- Joins the two cheeks of a roller fork to the yoke of an air cylinder.
- Datum: the centre of the yoke's front face; y along the roller, z up.
- Yoke: 160 mm wide, with M10 threads at y ±40, z ±20, and two 8 mm dowels at y ±30, z 0, which stand out 7 mm. Their distance scatters by 0.03 mm.
- Cheeks: 10 mm thick, centred at y ±115, butting on the plate's front. Each has M6 threads at z 0 and ±26, and shares 4 × 12 mm dowels at z ±13, half in each piece.
- The roller's surface is 19 mm ahead of the yoke. The M10 bolts' heads, 6.4 mm high, must fit before it.
- Thrust: up to 3,580 N rearward on one cheek.
- Washed, re-oiled; 200 a year.

A loaded cheek stands 35 mm outside the yoke's edge, so the plate bends there with 3,580 × 35 = 125 N m. A section of 80 × 10 mm takes it at 94 MPa, well within S235. At 10 mm, the bolt heads still clear the roller by 2.6 mm.

Bright flat bar already has the width and thickness, so it is sawn to 240 mm, drilled, reamed and slotted.

Two reamed holes could not take the dowels' scatter. The near dowel therefore has an 8 mm hole, and the far one a slot of 8.05 × 9 mm along their line, which only stops rotation. Both are blind, 7.5 mm deep, so the dowels stay captive.

The cheek screws' holes lie 5 mm from the plate's ends, with 1.7 mm of metal outside them. That is thin, but the thrust presses the cheeks on the plate and the screws pull only along their axes.

CAD program (build123d, mm):

```python
"""Back plate. Its front face, on which the cheeks butt, is at x = 0; the yoke's front face, the brief's datum, is at x = 10."""

from build123d import *

LEAD_IN = 0.5
CLEARANCE = {6: 6.6, 8: 9, 10: 11, 14: 15}
FORK_PITCH_Y = 80
FORK_PITCH_Z = 40
PLATE_DOWEL, PLATE_DOWEL_PITCH = (8, 14), 60  # ISO 2338 m6 in the yoke's H7 holes, captive under the back plate
PLATE_SLOT_L = 9  # the near dowel places the back plate in an H7 hole; the far one only clocks it, in a slot along their line
DOWEL_ROOM = 0.5  # under each end of a dowel
FORK_W, FORK_H, FORK_T = 240, 80, 10
CHEEK_SCREW_PITCH = 26
CHEEK_DOWEL = (4, 12)  # m6 in the back plate, midway between the screws
DOWEL_SLOT_PLAY = 0.05  # across every dowel slot; a cheek slides onto its dowels along the axle, and stops on them
CHEEK_Y = (FORK_W - FORK_T) / 2
SIDES = (-1, 1)
FORK_HOLES = [(s * FORK_PITCH_Y / 2, t * FORK_PITCH_Z / 2) for s in SIDES for t in SIDES]
PLATE_DOWEL_Y = [s * PLATE_DOWEL_PITCH / 2 for s in SIDES]
CHEEK_SCREW_Z = [k * CHEEK_SCREW_PITCH for k in (-1, 0, 1)]
CHEEK_DOWEL_Z = [s * CHEEK_SCREW_PITCH / 2 for s in SIDES]
REARWARD = (0, 90, 0)
FORWARD = (0, -90, 0)


def half_section(*points):
    """Half of a round piece's section, as (diameter, z)."""
    with BuildSketch(Plane.XZ) as section:
        with BuildLine():
            Polyline([(d / 2, z) for d, z in points], close=True)
        make_face()
    return section.sketch


def round_cut(*points):
    """A stepped hole from z = 0 down, as (diameter, depth)."""
    last_d, last_depth = points[-1]
    flat_floor = [(0, -last_depth)] if last_d else []
    with BuildPart() as hole:
        revolve(half_section((0, 0), *[(d, -depth) for d, depth in points], *flat_floor), Axis.Z)
    return hole.part


def mouth(d, edge=LEAD_IN):
    return [(d + 2 * edge, 0), (d, edge)]


def flat_hole(d, depth, edge=LEAD_IN):
    return round_cut(*mouth(d, edge), (d, depth))


def dowel_depth(dowel):
    return dowel[1] / 2 + DOWEL_ROOM


def dowel_hole(dowel):
    return flat_hole(dowel[0], dowel_depth(dowel), dowel[0] / 16)


def plate_slot():
    """The far dowel's slot, in the back plate's yoke side."""
    with BuildSketch() as slot, Locations((PLATE_DOWEL_Y[1], 0)):
        SlotOverall(PLATE_SLOT_L, PLATE_DOWEL[0] + DOWEL_SLOT_PLAY)
    return slot.sketch


with BuildPart() as plate:
    Box(FORK_T, FORK_W, FORK_H, align=(Align.MIN, Align.CENTER, Align.CENTER))
    with Locations(Plane.YZ):
        with Locations(*FORK_HOLES):
            Hole(CLEARANCE[10] / 2)
        with Locations(*[(s * CHEEK_Y, z) for s in SIDES for z in CHEEK_SCREW_Z]):
            Hole(CLEARANCE[6] / 2)
    with Locations(Location((FORK_T, PLATE_DOWEL_Y[0], 0), REARWARD)):
        add(dowel_hole(PLATE_DOWEL), mode=Mode.SUBTRACT)
    with BuildSketch(Plane.YZ.offset(FORK_T)):
        add(plate_slot())
    extrude(amount=-dowel_depth(PLATE_DOWEL), mode=Mode.SUBTRACT)
    chamfer(plate.edges(Select.LAST).group_by(Axis.X)[-1], LEAD_IN)
    with Locations(*[Location((0, s * CHEEK_Y, z), FORWARD) for s in SIDES for z in CHEEK_DOWEL_Z]):
        add(dowel_hole(CHEEK_DOWEL), mode=Mode.SUBTRACT)

result = plate.part
```
